Design the spinning disc that turns liquid into droplets on a crop drone's spray head. Heights are measured down from the end of the fixed housing.

- The housing's skirt is 55 mm across. The disc runs under it and must not touch it. Only the hub may rise inside, where there is room for 13 mm up and within 7.4 mm of the axis; the feed duct ends there.
- Shaft: vertical, 6 mm, with a flat 2.5 mm from its axis along its last 13 mm. It ends 8 mm below the skirt, and has an M3 thread in its end.
- Liquid drops beside the shaft, about 8 mm from the axis, at up to 5 L/min.
- Speed: from 3,000 rpm up to 15,000 rpm without load, with a peak torque of 0.2 N m.
- The liquid should leave the edge as even droplets, not as a sheet.
- It meets crop chemicals all day, and must come off for cleaning with one hand tool.
- Quantity: 4,000 a year.

Liquid that lands near the hub has to spread into a film before it reaches the edge, so the disc is a shallow dish, 2 mm thick and 70 mm across. It rises 3 mm toward a flat rim. There, 36 round teeth, 4 mm high, split the film into separate streams. Their tips run 1 mm below the skirt.

At 15,000 rpm the rim moves at 55 m/s. Even as a free ring it would see only 1,410 × 55² = 4.3 MPa, so plastic is strong enough. Acetal takes up little water, which helps it to stay balanced, and it moulds cleanly into small teeth. It stands up to most crop sprays, but strong acids and chlorine bleach attack it, so the disc must neither be cleaned with them nor spray them.

The 11 mm hub has a D-shaped socket, so the shaft's flat carries the torque. One M3 screw from below holds the disc and releases it for cleaning. Dish, hub and teeth all face upward and come from one side of the mould, which keeps them concentric.

CAD program (CadQuery, mm):

```python
"""Atomizer disc. A shallow dish; the teeth on its rim break the film into droplets. The housing's end is at z = -200, and z points up."""

import cadquery as cq
from math import radians, sqrt, tan

CLEAR = {3: 3.4, 4: 4.5, 5: 5.5, 6: 6.6}  # ISO 273 clearance holes
DISC_D = 70
DISC_Z = -210
DISC_TEETH = 36
SMALL_SHAFT, SHAFT_FLAT = 6, 2.5  # the shaft's diameter, and from its axis to its flat


def shaft_socket(mouth, nose):
    """For a shaft with a flat; a screw through the hub's nose holds it."""
    radius, flat = (SMALL_SHAFT + 0.26) / 2, SHAFT_FLAT + 0.13
    half = sqrt(radius**2 - flat**2)
    socket = (
        cq.Workplane(cq.Plane(origin=(0, 0, mouth), xDir=(1, 0, 0), normal=(0, 0, -1)))
        .moveTo(flat, -half)
        .lineTo(flat, half)
        .threePointArc((-radius, 0), (flat, -half))
        .close()
        .extrude(mouth - nose - 2, taper=0.6)
    )
    screw = cq.Workplane("XY", origin=(0, 0, nose)).circle(CLEAR[3] / 2).extrude(2)
    return socket, screw


r = DISC_D / 2
disc = (
    cq.Workplane("XZ")
    .polyline([
        (0, DISC_Z), (14, DISC_Z), (r - 6, DISC_Z + 3), (r, DISC_Z + 3), (r, DISC_Z + 5), (r - 6, DISC_Z + 5), (14, DISC_Z + 2), (5.5, DISC_Z + 2),
        (5.2, DISC_Z + 14), (0, DISC_Z + 14),
    ])
    .close()
    .revolve(360, (0, 0), (0, 1))
    .edges(cq.selectors.RadiusNthSelector(1))  # the foot of the hub
    .fillet(1.5)
)

tooth = cq.Solid.makeCone(1.2, 1.2 - 4 * tan(radians(6)), 4)
teeth = (
    cq.Workplane("XY", origin=(0, 0, DISC_Z + 5))
    .polarArray(r - 2, 0, 360, DISC_TEETH)
    .eachpoint(lambda loc: tooth.moved(loc))
)

socket, screw = shaft_socket(DISC_Z + 14, DISC_Z)
result = disc.union(teeth).cut(socket).cut(screw)
```
